- Last gear of a toy's foot drive. It turns the axle of the road wheels and also carries that axle in the gear case.
- Heights count from the gearbox's base plate, z = 0.
- Driven by a ten-tooth pinion: module 0.5, 20 degrees, profile shift +0.25, from z = 7.5 to 11.9, axis 10.5 mm away. Reduction 3.2 to 1. A larger wheel on the pinion's shaft reaches under this gear, up to z = 7.5.
- The ABS case's ceiling is 2.2 mm thick, from z = 12.1 to 14.3, with a 5.8 mm hole for the bearing. A road wheel turns beyond z = 14.9.
- Axle: steel hexagon, 3 mm across flats, pushed in from the base plate's side.
- Torque up to 0.087 N m, 124 rpm, both directions; greased.
- 200,000 a year.

I make gear and bearing journal in one moulding, so the axle needs no separate bush on this side. Acetal suits both: it bears the tooth load and slides well in a plastic case.

The ratio gives 32 teeth, shifted −0.25 to match the pinion. At 0.087 N m the teeth carry 0.087 / 0.008 = 11 N. A face of 3.5 mm, from z = 8 to 11.5, keeps the root at about 21 MPa with a form factor of 0.3, and leaves 0.5 mm to the wheel below.

A 6.6 mm shoulder ends 0.2 mm under the ceiling and limits the end play. The 5.6 mm journal runs through the full 2.2 mm of the ceiling.

The hexagonal bore is 2.94 mm across flats, 0.06 mm tight, so the gear stays where it is pressed. A funnel 0.7 mm deep at its mouth is wider than the hexagon's corners and leads the axle in. At those corners the journal still has a 1.1 mm wall.

The model, in CadQuery:

```python
"""Axle gear."""

import math
import cadquery as cq


def polar(centre, radius, angle):
    return centre[0] + radius * math.cos(math.radians(angle)), centre[1] + radius * math.sin(math.radians(angle))


O = (0, 0)
MODULE = 0.5
WHEEL_Z = 32
SHIFT = 0.25
BACKLASH = 0.08
FIRST_LEVEL = 0.5
LEVEL = 2.5
LAST_FACE = 3.5  # the last stage bears the most
DECK = 2.2
HEX = 3
HEX_TIGHT = 0.06
JOURNAL = 5.6
AXLE_TAPER = 30
LEAD_IN = 0.7
FOOT_ROOM = 12.1


def gear_outline(plane, teeth, module=MODULE, shift=0.0):
    """Involute teeth of 20 degrees, each flank an arc; one tooth points along +x."""
    pitch, base = module * teeth / 2, module * teeth / 2 * math.cos(math.radians(20))
    root, tip = pitch - (1.25 - shift) * module, pitch + (1 + min(shift, 0.1)) * module

    def involute(r):
        a = math.acos(min(base / r, 1))
        return math.tan(a) - a

    def half(r):
        return math.degrees((math.pi / 2 + 2 * shift * math.tan(math.radians(20)) - BACKLASH / 2 / module) / teeth + involute(pitch) - involute(r))

    radii = (root, max(base, (root + tip) / 2), tip)
    outline = plane.moveTo(*polar(O, root, -half(root)))
    for k in range(teeth):
        rise, fall = ([polar(O, r, 360 * k / teeth + way * half(r)) for r in radii] for way in (-1, 1))
        if k:
            outline = outline.lineTo(*rise[0])
        outline = outline.threePointArc(rise[1], rise[2]).lineTo(*fall[2]).threePointArc(fall[1], fall[0])
    return outline.close()


def hex_bore(mouth, end):
    """A tight hexagon with a funnel at its mouth."""
    bore = (
        cq.Workplane("XY", origin=(0, 0, mouth - 1))
        .polygon(6, 2 * (HEX - HEX_TIGHT) / math.sqrt(3))
        .extrude(end - mouth + 1)
    )
    r, long = (HEX - 0.1) / 2, LEAD_IN + 0.1
    funnel = cq.Solid.makeCone(
        r + long * math.tan(math.radians(AXLE_TAPER)), r, long, cq.Vector(0, 0, mouth - 0.1), cq.Vector(0, 0, 1)
    )
    return bore.union(cq.Workplane(obj=funnel))


low = FIRST_LEVEL + 3 * LEVEL
gear = gear_outline(cq.Workplane("XY", origin=(0, 0, low)), WHEEL_Z, shift=-SHIFT).extrude(LAST_FACE)
shoulder = cq.Workplane("XY", origin=(0, 0, low + 1)).circle((JOURNAL + 1) / 2).extrude(FOOT_ROOM - 0.2 - low - 1)
journal = cq.Workplane("XY", origin=(0, 0, low + 1)).circle(JOURNAL / 2).extrude(FOOT_ROOM + DECK - low - 1)

result = gear.union(shoulder).union(journal).cut(hex_bore(low, 15))
```
